Two of these join NEMA 17 motors (42 mm square, 22 x 2 mm pilot, M3 on a 31 mm square, 0.37 kg, 0.5 N m, 55 °C) to the end plates of a small cross table, 4,000 a year. Positions are from the lead screw, distances from the plate. The plate is at least 70 mm wide, from -12 to 19.5 mm in height, with M3 threads at (±29, ±6.5) and 6 mm recesses, 1.8 mm deep, round the upper two. A 16 x 18 mm coupling starts 1 mm off it; the 20 mm motor shaft must end at 12.5 mm. The coupling's set screw, 4 mm out, is reached from below. A switch, 13.3 x 5.3 x 7 mm, lies against the plate at (-15, 3.65), on one axis turned by 180 degrees about the screw. Its 3.6 mm lead has a 4.8 x 3 mm collar and may be pulled with 80 N. A machine bed under the plate may reach its outer face.

A hollow body with pockets, pegs and lead ways, 4,000 times a year, is worth a mould. PA6-GF30 stands the motor's 55 °C.

Shaft end and shaft length fix the depth at 12.5 + 20 = 32.5 mm. A 42 mm tower carries the motor on a 4 mm floor, and its screws go in from inside before the mount meets the plate. Wings 70 mm wide hold the plate screws, whose 6 mm bores lie outside the motor, so a key passes beside it. Hollow pegs of 5.7 mm round the upper two locate the mount.

Switch pockets and lead holes are repeated half a turn apart, so one moulding serves both axes. Each lead hole is 3.8 mm, and the collar bears on the shoulder behind it. Webs fence the coupling off from the switch. The underside steps up near the plate to clear the bed, and a 3.6 mm notch there admits the key. Outer walls are mostly 2.2 to 2.5 mm, with 0.5 degrees of draft. The tower's top and bottom are 4 mm thick between the grooves for the motor screws' heads, and may show sinks there. Above the two upper grooves the wall is only 0.8 to 0.9 mm for the first 6.5 mm from the plate: short enough to fill, but the mount's weakest edge.

CAD program (build123d, mm):

```python
"""Motor mount."""

import math
from build123d import *

Y_AXIS, X_AXIS = 12, 23.5  # heights of the lead screws
CLEAR = {3: 3.4, 4: 4.5}  # clearance holes
LEAD_IN = 0.3
PLATE_T = 8
TABLE_W = 70
TABLE_TOP = 43
PLATE_UP, PLATE_DOWN = TABLE_TOP - X_AXIS, Y_AXIS  # above and below the screw
PLATE_R = 0.5
MOUNT_L, MOUNT_DRAFT, MOUNT_WALL = 32.5, 0.5, 2.5
WING_L, SHOULDER_L = 12, 22  # where the sloping shoulders begin and end
TOWER_W, TOWER_R, TOWER_AT, TOWER_BEVEL = 42, 4, 6.5, 1.8
PARTING = TOWER_AT + TOWER_BEVEL
STEP_TOP, STEP_FOOT = 4, 6.3  # the underside steps up to the plate, to clear the bed
ROOM_W, ROOM_TOP, FLOOR_T = 37.6, 18.6, 4  # inside of the tower
MOUNT_X = 58
MOUNT_Y = 13
MOUNT_BORE = 6
MOUNT_SEAT = 3
LEAD_HOLE, LEAD_HOLE_D = (-25, 11.5), 3.8  # one on each side, half a turn apart
RELIEF_D, RELIEF_L, RELIEF_SEAT = 4.8, 3, 9.5  # a collar, crimped on the switch lead, bears on a shoulder behind that hole
RELIEF_PLAY, RELIEF_PRESS = 0.2, 0.04  # in its well, and in the seat at the well's foot
SLIT_W, SLIT_DEEP, SLIT_TURN = 1.5, 4.5, -50  # way for the two cores out of the collar's well
WEB_T, LIP_L, LEDGE_W = 1.5, 2, 1  # webs that shut the mount against the plate and hold the switch
KEY_W, KEY_DEEP = 3.6, 6  # notch in the underside for the key that tightens the coupling
PEG_D, PEG_L, PEG_PLAY = 6, 1.5, 0.3  # hollow pegs round the two upper screws locate the mount
HUB_HOLE, PILOT_PLAY, DRIVE_SCREW_D = 18, 0.2, 3  # M3 screws hold the mount and the motor
MOTOR_HOLES = 31
PILOT_D = 22
PILOT_H = 2
HUB_D = 16
SWITCH_L, SWITCH_T, SWITCH_H, SWITCH_PLAY, SWITCH_SUNK = 13.3, 5.3, 7, 0.2, 0.1
PLUNGER_AT = 2.85
PIN_AT = (-15, 6.5)
SWITCH_AT = (PIN_AT[0], PIN_AT[1] - PLUNGER_AT)
UP = (Align.CENTER, Align.CENTER, Align.MIN)
DOWN = (Align.CENTER, Align.CENTER, Align.MAX)


def pair(x, y):
    return [(-x, y), (x, y)]


def turned(points, degrees):
    c, s = math.cos(math.radians(degrees)), math.sin(math.radians(degrees))
    return [(x * c - y * s, x * s + y * c) for x, y in points]


def peg_places():
    return pair(MOUNT_X / 2, MOUNT_Y / 2)


def mount_holes():
    return peg_places() + pair(MOUNT_X / 2, -MOUNT_Y / 2)


def motor_holes():
    return pair(MOTOR_HOLES / 2, MOTOR_HOLES / 2) + pair(MOTOR_HOLES / 2, -MOTOR_HOLES / 2)


def lead_places():
    return [LEAD_HOLE, *turned([LEAD_HOLE], 180)]


def shoulders(inset):
    """What lies behind the two sloping shoulders, seen from above."""
    slope = (SHOULDER_L - WING_L) / (TABLE_W / 2 - TOWER_W / 2)
    ridge = WING_L + slope * TABLE_W / 2 - inset * math.hypot(1, slope)
    with BuildPart() as roof:
        with BuildSketch(Plane.XZ):
            Polygon((-ridge / slope - PLATE_T / slope, -PLATE_T), (ridge / slope + PLATE_T / slope, -PLATE_T), (0, ridge), align=None)
        extrude(amount=TOWER_W, both=True)
    return roof.part


def mount_outside():
    """Wings and tower, drafted both ways from the parting line."""
    outward, inward = Plane.XY.offset(PARTING), Plane((0, 0, PARTING), (1, 0, 0), (0, 0, -1))
    with BuildPart() as body:
        for plane, length in ((outward, MOUNT_L - PARTING - FLOOR_T), (inward, PARTING)):
            with BuildSketch(plane):
                RectangleRounded(TABLE_W, 2 * PLATE_UP, 0.8)
            extrude(amount=length, taper=MOUNT_DRAFT)
        add(shoulders(0), mode=Mode.INTERSECT)
        fillet(body.edges().filter_by_position(Axis.Z, WING_L - 0.5, SHOULDER_L), PLATE_R)
        with BuildPart():
            for plane, length in ((outward, MOUNT_L - PARTING), (inward, TOWER_BEVEL)):
                with BuildSketch(plane):
                    RectangleRounded(TOWER_W, TOWER_W, TOWER_R)
                extrude(amount=length, taper=MOUNT_DRAFT)
            with BuildSketch(Plane.YZ):  # the tower's roof and floor are bevelled down to the wings
                for side in (-1, 1):
                    foot, run = side * (PLATE_UP + 0.05), side * TOWER_BEVEL
                    Polygon((foot, TOWER_AT - 0.1), (foot + run, TOWER_AT - 0.1), (foot + run, PARTING - 0.1), align=None)
            extrude(amount=TOWER_W / 2, both=True, mode=Mode.SUBTRACT)
    return body.part


def mount_webs():
    """Walls along the screw. One closes the underside toward the plate, but for the key's notch and the lower lead well. Two fence the coupling off, two blocks fill the lower corners, and the rest make a switch pocket on each side."""
    (x, y), wide, long = SWITCH_AT, SWITCH_T + SWITCH_PLAY, SWITCH_L + SWITCH_PLAY
    under, fence, lip = -(y + long / 2 + WEB_T / 2), x + wide / 2 + WEB_T / 2, x - wide / 2 - WEB_T / 2
    walls = [((0, under), (TABLE_W, WEB_T), 0), *[(at, (WEB_T, TOWER_W), 0) for at in pair(fence, under + TOWER_W / 2)],
             *[(at, (2 * WEB_T, 2 * WEB_T), 0) for at in pair(TABLE_W / 2 - MOUNT_WALL, under + WEB_T)]]
    for end in (-1, 1):
        pocket = [((x, y + end * (long + WEB_T) / 2), (wide + 2 * WEB_T, WEB_T), 0),
                  ((lip, y + end * (long - LIP_L + WEB_T) / 2), (WEB_T, LIP_L + WEB_T), 0),
                  ((x, y + end * (long / 2 - LEDGE_W / 2)), (wide + WEB_T, LEDGE_W), SWITCH_SUNK + SWITCH_H)]
        walls += pocket + [((-u, -v), size, top) for (u, v), size, top in pocket]
    with BuildPart() as webs:
        for at, size, top in walls:
            with BuildSketch(Plane.XY.offset(top)):
                with Locations(at):
                    Rectangle(*size)
            extrude(amount=MOUNT_L - top, taper=-MOUNT_DRAFT)
    return webs.part


def mount_room():
    """The hollow that opens toward the plate, with grooves for the heads of the motor screws."""
    high = 2 * (PLATE_UP - MOUNT_WALL)
    with BuildPart() as room:
        with BuildSketch():
            RectangleRounded(TABLE_W - 2 * MOUNT_WALL, high, 1)
        extrude(amount=SHOULDER_L, taper=MOUNT_DRAFT)
        add(shoulders(MOUNT_WALL), mode=Mode.INTERSECT)
        with BuildSketch():
            Rectangle(MOTOR_HOLES, high)
        extrude(amount=MOUNT_L - FLOOR_T, taper=MOUNT_DRAFT)
        with BuildSketch():
            with Locations(*pair(MOTOR_HOLES / 2, 0)):
                RectangleRounded(ROOM_W - MOTOR_HOLES, 2 * ROOM_TOP, 2.5)
        extrude(amount=MOUNT_L - FLOOR_T, taper=MOUNT_DRAFT)
        with BuildSketch():
            with Locations(*mount_holes()):
                Circle(MOUNT_BORE / 2 + 1.5)
        extrude(amount=SHOULDER_L, taper=-MOUNT_DRAFT, mode=Mode.SUBTRACT)
        with BuildSketch():
            with Locations(*lead_places()):
                Circle((RELIEF_D + RELIEF_PLAY) / 2 + 1.2)
        extrude(amount=SHOULDER_L, taper=-MOUNT_DRAFT, mode=Mode.SUBTRACT)
        add(mount_webs(), mode=Mode.SUBTRACT)
        with BuildSketch():
            with Locations((0, -HUB_D / 2)):
                Rectangle(KEY_W, PLATE_UP - HUB_D / 2, align=(Align.CENTER, Align.MAX))
        extrude(amount=KEY_DEEP, taper=2)
        with BuildSketch(Plane.YZ):
            Polygon((-PLATE_DOWN, 0), (-PLATE_DOWN - 0.1, STEP_TOP), (-PLATE_UP - 0.5, STEP_FOOT), (-PLATE_UP - 0.5, 0), align=None)
        extrude(amount=TABLE_W / 2 + 1, both=True)
    return room.part


def mount_bores():
    """What enters from the motor's side: screw holes and the seat for the motor's pilot."""
    with BuildPart() as bores:
        with BuildSketch(Plane.XY.offset(MOUNT_SEAT)):
            with Locations(*mount_holes()):
                Circle(MOUNT_BORE / 2)
        extrude(amount=SHOULDER_L, taper=-MOUNT_DRAFT)
        with Locations(*mount_holes()):
            Cylinder(CLEAR[DRIVE_SCREW_D] / 2, MOUNT_SEAT, align=UP)
        with Locations((0, 0, MOUNT_L)):
            Cylinder(HUB_HOLE / 2, FLOOR_T, align=DOWN)
            Cylinder((PILOT_D + PILOT_PLAY) / 2, PILOT_H + 0.3, align=DOWN)
            Cone((PILOT_D + PILOT_PLAY) / 2, (PILOT_D + PILOT_PLAY) / 2 + LEAD_IN, LEAD_IN, align=DOWN)
            with Locations(*motor_holes()):
                Cylinder(CLEAR[DRIVE_SCREW_D] / 2, FLOOR_T, align=DOWN)
    return bores.part


def lead_holes():
    """Ways for the switch lead, with wells for its collar and slits for its cores."""
    with BuildPart() as holes:
        with BuildSketch(Plane.XY.offset(SHOULDER_L)):
            with Locations(*lead_places()):
                Circle(LEAD_HOLE_D / 2)
        extrude(amount=RELIEF_SEAT - SHOULDER_L, taper=-MOUNT_DRAFT)
        with BuildSketch(Plane((0, 0, RELIEF_SEAT), (1, 0, 0), (0, 0, -1))):
            with Locations(*[(x, -y) for x, y in lead_places()]):
                Circle((RELIEF_D - RELIEF_PRESS) / 2)
        extrude(amount=RELIEF_L)
        with BuildSketch(Plane((0, 0, RELIEF_SEAT - RELIEF_L), (1, 0, 0), (0, 0, -1))):
            with Locations(*[(x, -y) for x, y in lead_places()]):
                Circle((RELIEF_D + RELIEF_PLAY) / 2)
        extrude(amount=RELIEF_SEAT - RELIEF_L, taper=-MOUNT_DRAFT)
        with BuildSketch():
            with Locations(*[Location(at, SLIT_TURN + turn) for at, turn in zip(lead_places(), (0, 180))]):
                Rectangle(RELIEF_D, SLIT_W, align=(Align.MIN, Align.CENTER))
        extrude(amount=SLIT_DEEP, taper=1)
    return holes.part


def mount_pegs():
    with BuildPart() as pegs:
        with Locations(*peg_places()):
            Cylinder((PEG_D - PEG_PLAY) / 2, PEG_L, align=DOWN)
            chamfer(pegs.edges().group_by(Axis.Z)[0], LEAD_IN)
            Hole(CLEAR[DRIVE_SCREW_D] / 2)
    return pegs.part


with BuildPart() as mount:
    add(mount_outside())
    for hollow in (mount_room(), mount_bores(), lead_holes()):
        add(hollow, mode=Mode.SUBTRACT)
    add(mount_pegs())

result = mount.part
```
